A spraying machine has a welded hood, open at the front, over its gantry. This part forms the front and the rear top edge of the hood's frame.

- The frame measures 1400 x 840 mm outside. The side members are 25.4 mm square steel tube with 1.5 mm walls, and their ends are cut at 45 degrees.
- Posts stand under the four corners only.
- An 8.3 kg sheet roof lies on top; each long edge carries up to half of it.
- A lamp hangs on the inner face of the front edge by two 2.9 mm tapping screws, 290 mm either side of the middle and 2 mm above the tube's centre line.
- Adhesive mist reaches every surface, so no end may stay open.
- Quantity: 200 a year, two per machine.

Matching the side members settles the section: 25.4 mm square tube with 1.5 mm walls, in S235, 1400 mm long over its outer face. The 45 degree ends meet the sides' mitres, so the weld closes the ends of both tubes against mist and no caps are needed.

The span between posts is 1349 mm. Half the roof and the rail's own weight make 56 N, which sags a simply supported tube of this section by about 0.65 mm. A heavier one would gain nothing visible.

Sawing and two drilled holes are all the work. The lamp's 2.2 mm pilot holes pass only the inner wall, and the tapping screws cut their own thread in its 1.5 mm. Both rails get these holes, so front and rear are the same part. The rear one carries no lamp, though, and its two 2.2 mm holes, left open, would let mist into the tube: a 2.9 mm tapping screw, like the lamp's, closes each. These two extra screws per machine go in when the lamp is fitted.

The model, in build123d:

```python
"""Hood long rail."""

from functools import cache
from build123d import *

HOOD_TUBE, HOOD_WALL = 25.4, 1.5
PILOT = 2.2
WIDTH = 1400
LAMP_SCREWS = (-290, 290)
X, Y, Z = Vector(1, 0, 0), Vector(0, 1, 0), Vector(0, 0, 1)
CUT = Mode.SUBTRACT
ON_FLOOR = (Align.CENTER, Align.CENTER, Align.MIN)
PLAN = Plane.XY
SECTION = Plane.YZ


def outline(points):
    """A polygon; a third number rounds that corner."""
    if sum(a[0] * b[1] - b[0] * a[1] for a, b in zip(points, points[1:] + points[:1])) < 0:
        points = points[::-1]
    with BuildSketch() as sketch:
        Polygon(*[p[:2] for p in points], align=None)
        for p in points:
            if len(p) > 2:
                fillet(sketch.vertices().sort_by_distance((p[0], p[1], 0))[0], p[2])
    return sketch.sketch


def rectangle(x0, x1, y0, y1, r=0):
    return outline([(x, y, r) if r else (x, y) for x, y in ((x0, y0), (x1, y0), (x1, y1), (x0, y1))])


def prism(sketch, plane, start, end, mode=Mode.ADD, taper=0):
    extrude(plane.offset(start) * sketch, amount=end - start, dir=plane.z_dir, taper=taper, mode=mode)


def at(origin, z=Z, x=None):
    z = Vector(z)
    return Location(Plane(origin, x if x is not None else Y if abs(z.X) > 0.9 else X - z * (z.X / z.dot(z)), z))


def pins(d, starts, way, length, mode=Mode.ADD):
    with Locations(*[at(p, way) for p in starts]):
        Cylinder(d / 2, length, align=ON_FLOOR, mode=mode)


def holes(d, mouths, way, depth):
    pins(d, mouths, way, depth, CUT)


def tube(size, wall, length):
    """Square tube along x, about its middle."""
    prism(rectangle(-size / 2, size / 2, -size / 2, size / 2, 2 * wall), SECTION, -length / 2, length / 2)
    inner = size / 2 - wall
    prism(rectangle(-inner, inner, -inner, inner, wall), SECTION, -length / 2, length / 2, CUT)


def mitred_tube(length):
    tube(HOOD_TUBE, HOOD_WALL, length)
    for s in (-1, 1):
        end, h = s * length / 2, HOOD_TUBE / 2
        prism(outline([(end, -h), (end, h), (end - s * HOOD_TUBE, h)]), PLAN, -h, h, CUT)


@cache
def make_hood_long_rail():
    with BuildPart() as rail:
        mitred_tube(WIDTH)
        holes(PILOT, [(x, HOOD_TUBE / 2, 2) for x in LAMP_SCREWS], -Y, HOOD_WALL)  # in the rear rail, a tapping screw closes each
    return rail.part


result = make_hood_long_rail()
```
